Three equal cranks move a shaker's tray round a 25 mm circle without letting it turn. Design the crank shaft; heights are from the upper main bearing's top face.
- Main bearings: two 6203 (17 mm bore), at −12 to 0 and −34 to −22 mm, pressed on.
- Pin bearing: a 6203 at 23 to 35 mm, 12.5 mm off centre. It must slide on by hand, yet hold the carrier down if a load tips it.
- Counterweight: a plate with a 22 mm bore at 2 to 9.94 mm, with two M5 threads on a 17.5 mm radius, 120° either side of the pin.
- The carrier's underside passes at 17 mm.
- One shaft of the three drives: a pulley with a 17 mm socket, floor at −40 mm, and two screw holes 8 mm apart. All three shafts must interchange.
- Pin load: 123 N sideways at 500 rpm, 150 N along it.
- 1,200 a year, three per machine.

Unequal throws would make three linked cranks bind, so accuracy matters more than strength. The shaft is turned about two axes 12.5 mm apart from 42CrMo4 and its fits are ground. The sideways load acts 35 mm above the upper bearing's middle: 123 × 35 / 482 mm³ = 9 MPa in the 17 mm journal. The 150 N at 12.5 mm adds 4 MPa.

The journal is 17.01 mm for a press fit. The pin is 16.99 mm: its load turns with it, so the ring doesn't creep and can slide on by hand. Shoulders 22 mm across seat the rings, and 16.2 mm grooves take a circlip above the pin bearing and one below the main pair.

The counterweight fits a 21.96 mm shoulder under a 5 mm flange. The flange is 49 mm across, because the pin's shoulder reaches 23.5 mm from the axis and the M5 countersinks 23.1 mm. Every shaft has the stub and two M4 threads for the pulley, so one part serves all three places.

The model, in FreeCAD:

```python
"""Eccentric shaft. The origin lies under the flange; the pin stands off toward +x, and the stub at the lower end takes the pulley."""

import FreeCAD as App
import Part
from FreeCAD import Vector
from math import cos, radians, sin

M5_CLEAR = 5.5
THROW = 12.5
BORE = 17
RING = 12
PRESS = 0.01
PIN_PLAY = 0.01  # g6: the load stands still on the pins, so the carrier slides on and off by hand
BEARING_ZS = (59, 81)
PIN_BEARING_Z = 116
SHOULDER_D = 22
SHAFT_GROOVE = (16.2, 1.1)
WEIGHT_Z = 95
WEIGHT_T = 7.94
FLANGE_D = 49
FLANGE_T = 5
FLANGE_SINK = 11.2
SHAFT_END = 3
SLIP = 0.04
PULLEY_Z = 44
PULLEY_W = 12
PULLEY_SOCKET = 3
PULLEY_THREAD = 10
FLANGE_Z, STUB_Z = WEIGHT_Z + WEIGHT_T, PULLEY_Z + PULLEY_W - PULLEY_SOCKET


def polar(radius, *angles):
    return [(radius * cos(radians(a)), radius * sin(radians(a))) for a in angles]


FLANGE_SCREWS = polar(17.5, 120, 240)
PULLEY_SCREWS = polar(4, 90, 270)


def holes(z, points, d, depth):
    """Cylinders that rise from height z."""
    return [Part.makeCylinder(d / 2, depth, Vector(x, y, z)) for x, y in points]


def turned(*profile):
    """Revolves (radius, z) corners about Z."""
    corners = [Vector(r, 0, z) for r, z in profile]
    face = Part.Face(Part.makePolygon(corners + corners[:1]))
    return face.revolve(Vector(0, 0, 0), Vector(0, 0, 1), 360)


low, neck, seat = BEARING_ZS[0] - FLANGE_Z, BEARING_ZS[1] + RING - FLANGE_Z, PIN_BEARING_Z - FLANGE_Z
journal, pin, stub, groove, width = (BORE + PRESS) / 2, (BORE - PIN_PLAY) / 2, (BORE - SLIP) / 2, SHAFT_GROOVE[0] / 2, SHAFT_GROOVE[1]
shoulder, flange = (SHOULDER_D - SLIP) / 2, FLANGE_D / 2

end, clip = seat + RING + SHAFT_END, seat + RING
crank_pin = turned((0, FLANGE_T), (SHOULDER_D / 2, FLANGE_T), (SHOULDER_D / 2, seat), (pin, seat), (pin, clip), (groove, clip),
                   (groove, clip + width), (pin, clip + width), (pin, end - 0.5), (pin - 0.5, end), (0, end))
crank_pin = crank_pin.translated(Vector(THROW, 0, 0))

end = STUB_Z - FLANGE_Z
shaft = turned((0, end), (stub - 0.5, end), (stub, end + 0.5), (stub, low - width), (groove, low - width), (groove, low), (journal, low), (journal, neck),
               (shoulder, neck), (shoulder, 0), (flange, 0), (flange, FLANGE_T), (0, FLANGE_T))
shaft = shaft.fuse(crank_pin).removeSplitter()

sink = (FLANGE_SINK - M5_CLEAR) / 2  # 90 degree countersink
cuts = holes(0, FLANGE_SCREWS, M5_CLEAR, FLANGE_T)
cuts += [Part.makeCone(M5_CLEAR / 2, FLANGE_SINK / 2, sink, Vector(x, y, FLANGE_T - sink)) for x, y in FLANGE_SCREWS]
cuts += holes(end, PULLEY_SCREWS, 4, PULLEY_THREAD)
cuts += holes(end, PULLEY_SCREWS, 3.3, PULLEY_THREAD + 3)
for tool in cuts:
    shaft = shaft.cut(tool)

result = shaft.removeSplitter()
Part.show(result)
```
